Refrigerant gas at up to 15 bar leaves a refrigerator's door frame low down and has to reach the top of the steel condenser on its back. Both tubes to be joined are 4.76 mm outside and lie 245 mm right of the cabinet's middle: the lower one points to the rear and ends 130 mm in front of the cabinet's rear face, 72 mm above the floor, and the condenser's inlet points down and ends 13 mm behind that face, 1,320 mm up. On the way the part must clear a steel rail whose top is 54 mm up, and two condenser straps at 570 and 1,290 mm, which lie 1 mm thick on the rear face outside 236 mm from the middle and stand 10.6 mm off it inside that; 3,000 a year are wanted, for use in ordinary room air.

Two equal tube ends point at right angles to each other in one upright plane, so a single bend joins them. The tube is one size larger than its neighbours, 6.35 x 0.7 mm. Its 4.95 mm bore slips over both 4.76 mm ends by 10 mm, with about 0.1 mm a side for brazing, so neither end needs widening or a separate sleeve.

Steel is cheaper than copper for about 1.4 m of tube, and it can be painted together with the steel condenser, which it needs against rust. Stress from the gas is only 1.5 x 6.35 / (2 x 0.7) = 7 MPa.

The level leg passes about 15 mm above the rail. The upright leg stands 6 mm outside the cranks of the straps and almost 9 mm behind their feet, so it touches neither and cannot rattle on them. The bend's radius is 15 mm.

CAD program (OpenSCAD, mm):

```openscad
// Condenser riser.
// x runs right from the cabinet's middle, y back from its front face
// and z up from the floor; the cabinet's rear face is y = 580.

$fn = 96;
eps = 0.01;

PIPE = [6.35, 0.7, 15];  // diameter, wall, bend radius
SOCKET = 10;  // lap of the brazed joints
LOOP_Z = [72, 1801];
TAIL_X = [160, 245];
TAIL_Y = 450;
COND_Y = 593;
COND_TOP = 1380;
RISER_TOP = COND_TOP - 50;

// Round bar along the riser: +y, a bend of radius r, then +z.
// Both ends run on by extra.
module bar(d, r, extra = 0) {
    start = TAIL_Y - SOCKET - extra;
    bend_y = COND_Y - r;
    bend_z = LOOP_Z[0] + r;

    translate([TAIL_X[1], start, LOOP_Z[0]])
        rotate([-90, 0, 0])
            cylinder(d = d, h = bend_y - start + eps);

    translate([TAIL_X[1], bend_y, bend_z])
        rotate([90, 0, 90])
            rotate([0, 0, -90])
                rotate_extrude(angle = 90)
                    translate([r, 0])
                        circle(d = d);

    translate([TAIL_X[1], COND_Y, bend_z - eps])
        cylinder(d = d, h = RISER_TOP + extra - bend_z + eps);
}

// Bent tube, open at both ends.
module tube(d, wall, r) {
    difference() {
        bar(d, r);
        bar(d - 2 * wall, r, extra = 1);
    }
}

tube(PIPE[0], PIPE[1], PIPE[2]);
```
